Cables and water hoses climb from the floor of a machine to its drive, with nothing to hold them on the way. Give them an upright support to which they can be tied.

It stands on a steel frame rail, whose top is the datum, and belongs to the welded, painted frame. Cable ties will sit at heights from 177 to 677 mm, on any side of it. The bundles are up to 15 mm thick. Round its axis a radius of 25 mm is free from 60 mm up to a height of 800 mm; below that, the side of a cable duct on the rail stands 20 mm from the axis.

Fitters pull on hoses: assume 100 N sideways at the highest tie, and it must spring back. They also reach past it with bare arms while servicing the belt. Two per machine, 20 a year.

Ties on any side call for a round section, so I use plain round bar, S235 like a weldable frame, cut to 720 mm. That puts the end 43 mm above the highest tie.

The pull sets the diameter. At 677 mm, 100 N bends the foot with 67,700 N mm. A 15.88 mm bar has a section modulus of 393 mm³, so the stress is 172 MPa, below the 235 MPa at which this steel yields. At that tie the bar gives way by about 16 mm and comes back. A 12 mm bar would reach 399 MPa and stay bent.

The foot is cut square for a weld round its edge. The upper end gets a turned chamfer, 2 mm each way, because arms and hoses brush past it. There are no holes or notches: a tie pulled tight holds on the painted bar, and its height can be chosen during wiring.

The part in build123d (millimetres):

```python
"""Tie rod."""

from build123d import *

TIE_ROD_D = 15.88
TIE_ROD_L = 720


def turned(profile, at=Location(), arc=360, mode=Mode.ADD):
    """Revolves (diameter, z) points about z."""
    with BuildSketch(Plane.XZ) as section:
        Polygon(*[(d / 2, z) for d, z in profile], align=None)
    revolve(at * section.sketch, Axis(at.position, Plane(at).z_dir), arc, mode=mode)


with BuildPart() as part:
    turned([(0, 0), (TIE_ROD_D, 0), (TIE_ROD_D, TIE_ROD_L - 2), (TIE_ROD_D - 4, TIE_ROD_L), (0, TIE_ROD_L)])

result = part.part
```
